The bulb holder of a double-insulated table lamp is mounted on a sheet arm, and its two wires have to reach it through the same fixing. Datum: the arm's face toward the holder.

- Arm: 1.9 mm thick, with a 10.3 mm hole.
- Holder: M10 × 1 female entry, 10 mm deep, starting at the datum.
- Behind the arm: a 0.5 mm lock washer and a 3 mm nut, M10 × 1.
- Wires: two cores side by side, each in a 3 mm sleeve. An insulating bush must fit in the end where they enter.
- Fitting a bulb pushes 20 N along the axis.
- Warm, dry and out of sight. One per lamp, 5,000 a year.

Lamp makers' threaded tube, M10 × 1 in zinc plated steel, is sold cut to length, so there is nothing to make.

The stack behind the datum is 1.9 + 0.5 + 3 = 5.4 mm. A 15 mm length set 8.5 mm into the holder leaves 1.1 mm showing past the nut, so the nut has its full thread. It also stops 1.5 mm short of the bottom of the holder's entry, and the holder can tighten against the arm.

The bore follows from the wires. Two sleeves need 6 mm; a bush with a 0.6 mm wall and a little room for them brings it to 7.5 mm. That leaves 1.25 mm of wall measured over the thread. Both ends have a 0.5 mm outside chamfer to start the nut and the holder.

The model, in OpenSCAD:

```openscad
// Nipple. Z = 0 is the end where the wires enter, 6.5 mm behind the arm's face toward the holder; +Z runs into the holder.

$fn = 96;

LAMP_THREAD = 10;
NIPPLE_L = 15;
NIPPLE_BORE = 7.5;
CHAMFER = 0.5;

eps = 0.01;

module chamfered_rod(d, h, c) {
    cylinder(d1 = d - 2 * c, d2 = d, h = c);
    translate([0, 0, c])
        cylinder(d = d, h = h - 2 * c);
    translate([0, 0, h - c])
        cylinder(d1 = d, d2 = d - 2 * c, h = c);
}

difference() {
    chamfered_rod(LAMP_THREAD, NIPPLE_L, CHAMFER);
    translate([0, 0, -eps])
        cylinder(d = NIPPLE_BORE, h = NIPPLE_L + 2 * eps);
}
```
